- Front of the control box on a fire monitor; it carries keypad and display.
- Datum: the middle of the front face, y up.
- Box rim: 110 x 165 mm, corners of 7 mm radius. Four M4 screws come from the back at x ±46.5, y ±74 and reach 10 mm past the gasket.
- Gasket: sponge, 1.5 mm thick, to be squeezed to 1 mm and no further.
- Keypad: a glued film, 104 x 159, that must lie flat with no screw under it. Its flat tail, up to 15 mm wide, passes inward at y -60.
- Display: module 46 x 26 x 7 mm behind the face, at y 52; its glass, 35.4 x 15.4, shows from the front.
- Environment: hose water, and blows when the monitor is set down.
- 200 a year.

The film seals the front only if the face is flat and whole. So the screws come from behind and end in blind threads in the corner bosses, nearly 10 mm short of the face.

The lid is a sand-cast A356 tray, 24.5 mm deep, with 4 mm walls and face that take a blow better than a plastic cover. Drafted sides let the pattern out. The face is then milled flat for the film, and the rim and its pads are milled to their heights, which a sand casting would not hold closely enough for the gasket. The lid is powder coated, with the rim, the pads and the threads masked: powder on the rim would take up to 0.1 mm off the pads' height above it.

Two openings go through the face: a 36 x 16 window, 0.3 mm clear of the display's glass on every side, and a 16 x 5 slot for the keypad's tail. The film covers the slot and frames the window. It leaves the gap round the glass open to hose water, so the display is glued in with silicone all round, on the 5 mm by which its module overlaps the window on every side.

Round each screw a pad 8 mm across stands 1 mm above the rim. The pads meet the box metal to metal, so the gasket is squeezed to 1 mm however hard the screws are tightened.

The part in CadQuery (millimetres):

```python
"""Control lid."""

import math
import cadquery as cq

DRAFT = 1.5
BOX_W = 110
BOX_H = 165
BOX_R = 7
LID_DEPTH = 24.5
GASKET_GAP = 1
BOX_WALL = 4
LID_FLOOR = 4
BOX_DRAFT = 1
CORNER_BOSS_R = 7
LID_PAD_D = 8
SCREW_X, SCREW_Y = BOX_W / 2 - 8.5, BOX_H / 2 - 8.5
LID_SCREWS = [(x * SCREW_X, y * SCREW_Y) for x in (-1, 1) for y in (-1, 1)]
WINDOW_Y, WINDOW_W, WINDOW_H, WINDOW_R, TAIL_SLOT_Y = 52, 36, 16, 2.1, -60


def rounded_rect(w, h, r, y=0, z=0):
    return cq.Sketch().rect(w, h).vertices().fillet(r).moved(cq.Location((0, y, z)))


def box_outline(inset=0, z=0):
    return rounded_rect(BOX_W - 2 * inset, BOX_H - 2 * inset, BOX_R - inset, z=z)


def room_outline(inset=0, z=0):
    """The inside of box and lid, with a boss in each corner."""
    wall, boss = BOX_WALL + inset, CORNER_BOSS_R + inset
    return (
        cq.Sketch()
        .rect(BOX_W - 2 * wall, 2 * (SCREW_Y - boss))
        .rect(2 * (SCREW_X - boss), BOX_H - 2 * wall)
        .clean()
        .reset()
        .vertices("not(<X or >X or <Y or >Y)")
        .fillet(boss)
        .reset()
        .vertices("<X or >X or <Y or >Y")
        .fillet(3)
        .reset()
        .moved(cq.Location((0, 0, z)))
    )


def tray(depth, floor):
    """A cast tray with its closed side on z = 0 (the lid's front face), open toward the box at z = depth."""
    outside_inset = depth * math.tan(math.radians(BOX_DRAFT))
    room_inset = (depth - floor) * math.tan(math.radians(DRAFT))
    room = (
        cq.Workplane("XY")
        .placeSketch(room_outline(room_inset, floor), room_outline(0, depth))
        .loft(ruled=True)
        .faces("<Z")
        .edges()
        .fillet(2)
    )
    return (
        cq.Workplane("XY")
        .placeSketch(box_outline(outside_inset), box_outline(0, depth))
        .loft(ruled=True)
        .cut(room)
    )


# M4 threads, 13 long, drilled 2.5 pitches deeper
THREAD_D, THREAD_PITCH, THREAD_LENGTH = 4, 0.7, 13
core_r = (THREAD_D - THREAD_PITCH) / 2
drill_depth = THREAD_LENGTH + 2.5 * THREAD_PITCH
point = core_r / math.tan(math.radians(59))

tapped_hole = (
    cq.Workplane("XZ", origin=(0, 0, LID_DEPTH + GASKET_GAP))
    .polyline([
        (0, 1),
        (THREAD_D / 2, 1),
        (THREAD_D / 2, -THREAD_LENGTH),
        (core_r, -THREAD_LENGTH),
        (core_r, -drill_depth),
        (0, -drill_depth - point),
    ])
    .close()
    .revolve(360, (0, 0), (0, 1))
)

pads = (
    cq.Workplane("XY", origin=(0, 0, LID_DEPTH))
    .pushPoints(LID_SCREWS)
    .circle(LID_PAD_D / 2)
    .extrude(GASKET_GAP)
)

windows = (
    cq.Workplane("XY")
    .placeSketch(
        rounded_rect(WINDOW_W, WINDOW_H, WINDOW_R, y=WINDOW_Y),
        rounded_rect(16, 5, WINDOW_R, y=TAIL_SLOT_Y),  # for the keypad's tail
    )
    .extrude(LID_FLOOR)
)

lid = tray(LID_DEPTH, LID_FLOOR).union(pads)
for x, y in LID_SCREWS:
    lid = lid.cut(tapped_hole.translate((x, y, 0)))

result = lid.cut(windows)
```
